Design one length of the water passage that cools a vacuum pump's steel shell.

- Shell: outside radius 325. The passage climbs as a right-hand helix, 40.5 mm a turn, and is welded to the shell along both edges.
- The shell already carries the atmosphere; water pressure must not load it too.
- Water: 450 L/h, up to 4 bar, inhibited, fed by hoses of 8 mm bore.
- More lengths are butt welded to both ends and will copy this section.
- Posts of 14 mm diameter are welded to its outer face.
- A terminal box at 0° has its rim at radius 336.
- One length starts at 91°, the next at 270°. Each must end in the rear half, 90° to 270°, within 2°.
- Stock comes in 6 m bars; fewer seams are better.
- 120 a year.

A closed tube keeps the water's pressure off the shell, which an open half-channel would not. I take flat S235 tube, 22 high and 10 deep with a 1.5 wall, and wind it on the bender. The flat back lies on the shell for heat, and the outer face is tall enough for the 14 mm posts. At 10 deep it ends at radius 335, just inside the box's rim.

The 19 mm inner flat at 4 bar sees 0.5 × 0.4 × 19² ÷ 1.5² = 32 MPa. The 7 × 19 passage has 133 mm², against 50 in the hoses, so it does not throttle them.

Three turns would take 6.2 m, more than a bar. I stop at 899°, one degree short of 2½ turns. That is 5.2 m, and it carries each seam from one side of the shell to the other, clear of the box.

The model, in CadQuery:

```python
"""Long coil. Drawn from 0°; on the shell it is turned to start at 91° or 270°."""

import cadquery as cq

SHELL_R = 325
CHANNEL_W = 10
CHANNEL_H = 22
CHANNEL_T = 1.5
CHANNEL_R = 2
COIL_R = SHELL_R + CHANNEL_W / 2
PITCH = 40.5
LONG_ARC = 899


def channel(path):
    outer = cq.Sketch().rect(CHANNEL_W, CHANNEL_H).vertices().fillet(CHANNEL_R).reset()
    inner = (
        cq.Sketch()
        .rect(CHANNEL_W - 2 * CHANNEL_T, CHANNEL_H - 2 * CHANNEL_T)
        .vertices()
        .fillet(CHANNEL_R - CHANNEL_T)
        .reset()
    )
    start = cq.Plane(origin=path.positionAt(0), xDir=(1, 0, 0), normal=path.tangentAt(0))
    return cq.Workplane(start).placeSketch(outer.face(inner, mode="s")).sweep(path, isFrenet=True)


result = channel(cq.Wire.makeHelix(PITCH, PITCH * LONG_ARC / 360, COIL_R))
```
